This hub joins a gearmotor to a robot's drive wheel and carries the outer bearing. All distances run outward from the gearbox face. The shaft is 12 mm in diameter and 29 mm long; its 4 x 4 x 14 mm parallel key is centred at 17 mm and stands 1.5 mm proud. Bracket and screw heads fill the first 6 mm. An encoder disc with a 22.2 mm bore, 0.5 mm thick, ends at 11 mm. The wheel's 8 mm web starts at 37 mm and has a 20 mm bore and four M4 screws on a 36 mm circle. A 10 x 30 x 9 mm self-aligning bearing starts at 60 mm; its inner ring is 16.7 mm across. The peak torque is 4 N m and the wheel load 98 N. Ten a year, for indoor use.

Every seat here is round and must share one axis, so the hub is turned from both ends in free-cutting steel and blackened. It is 61.8 mm long, 0.2 mm short of the bearing's outer face, so that an end washer clamps the inner ring.

A 22 mm seat with a shoulder locates the encoder disc. The 26 mm body leaves 5.2 mm of steel over the keyway. At 4 N m the key carries 4000/6 = 667 N, or 12 MPa in shear. The keyway is slotted from the open end and runs out into a 5 mm cross hole, which gives the tool and its chips somewhere to go. A set screw over the key holds the hub lengthwise.

The 48 mm flange is 6 mm thick and tapped M4, and a 19.95 mm spigot centres the wheel. Beyond it the neck drops to 13 mm, so that its shoulder touches only the bearing's inner ring. The 10 mm journal has an M5 thread in its end.

CAD program (build123d, mm):

```python
"""Hub. z points outward from its inner end, which lies 7 mm from the gearbox face.
The values named _x count from the robot's centre line, where the gearbox face lies at 105."""

from math import sqrt
from build123d import *

lead_in = 0.5  # chamfer on shaft ends, spigots and bores
web_t = 8
web_x = 142
shaft_d = 12
key_w = 4
key_x = 122
keyway_depth = 1.8
keyway_l = 20.5
chip_hole_d = 5
hub_x, hub_d, hub_flange_d, hub_flange_t, hub_spigot_d, hub_neck_d = 112, 26, 48, 6, 20, 13
hub_bore_l = 24
wheel_pcd = 36
end_thread_l = 12
encoder_seat_d = 22
encoder_x = 116
bearing_bore = 10
bearing_w = 9
bearer_x = 165
CENTRED = (Align.CENTER, Align.CENTER, Align.MIN)
ALONG_X = Rot(0, 90, 0)


def rod(d, start, end, mode=Mode.ADD, place=Location()):
    """A cylinder on the z axis of place."""
    with Locations(place * Pos(0, 0, min(start, end))):
        Cylinder(d / 2, abs(end - start), align=CENTRED, mode=mode)


def brick(xs, ys, zs, mode=Mode.ADD):
    with Locations((sum(xs) / 2, sum(ys) / 2, sum(zs) / 2)):
        Box(*(abs(b - a) for a, b in (xs, ys, zs)), mode=mode)


def pierce(places, d, reach=6):
    """Holes through the sheets that lie within reach of each place."""
    with Locations(*places):
        Hole(d / 2, reach)


def turned(steps, breaks=None):
    """A body of revolution about z from (diameter, z) corners; breaks gives the chamfer at some of them."""
    with BuildSketch(Plane.XZ) as section:
        Polygon(*[(d / 2, z) for d, z in steps], align=None)
        for (d, z), size in (breaks or {}).items():
            chamfer(section.vertices().sort_by_distance((d / 2, z, 0))[0], size)
    revolve(section.sketch, Axis.Z)


wheel_screws = [(x * wheel_pcd / sqrt(8), y * wheel_pcd / sqrt(8)) for x in (-1, 1) for y in (-1, 1)]
hub_seat, hub_flange, hub_web, hub_shoulder = encoder_x - hub_x, web_x - hub_flange_t - hub_x, web_x - hub_x, bearer_x - hub_x
hub_spigot = hub_spigot_d - 0.05
hub_l = hub_shoulder + bearing_w - 0.2  # the end washer clamps the bearing's inner ring

with BuildPart() as hub:
    turned([(shaft_d, 0), (encoder_seat_d, 0), (encoder_seat_d, hub_seat), (hub_d, hub_seat), (hub_d, hub_flange), (hub_flange_d, hub_flange), (hub_flange_d, hub_web),
            (hub_spigot, hub_web), (hub_spigot, hub_web + web_t), (hub_neck_d, hub_web + web_t), (hub_neck_d, hub_shoulder), (bearing_bore, hub_shoulder), (bearing_bore, hub_l),
            (5, hub_l), (5, hub_l - end_thread_l), (0, hub_l - end_thread_l), (0, hub_bore_l), (shaft_d, hub_bore_l)],
           dict.fromkeys([(shaft_d, 0), (encoder_seat_d, 0), (hub_flange_d, hub_flange), (hub_spigot, hub_web + web_t), (bearing_bore, hub_l)], lead_in))
    pierce([Pos(*p, hub_web) for p in wheel_screws], 4, hub_flange_t)
    brick((0, shaft_d / 2 + keyway_depth), (-key_w / 2, key_w / 2), (0, keyway_l), Mode.SUBTRACT)
    rod(chip_hole_d, 0, hub_d, Mode.SUBTRACT, Pos(0, 0, keyway_l) * ALONG_X)  # the keyway runs out into it
    rod(5, 0, hub_d, Mode.SUBTRACT, Pos(0, 0, key_x - hub_x) * ALONG_X)

result = hub.part
```
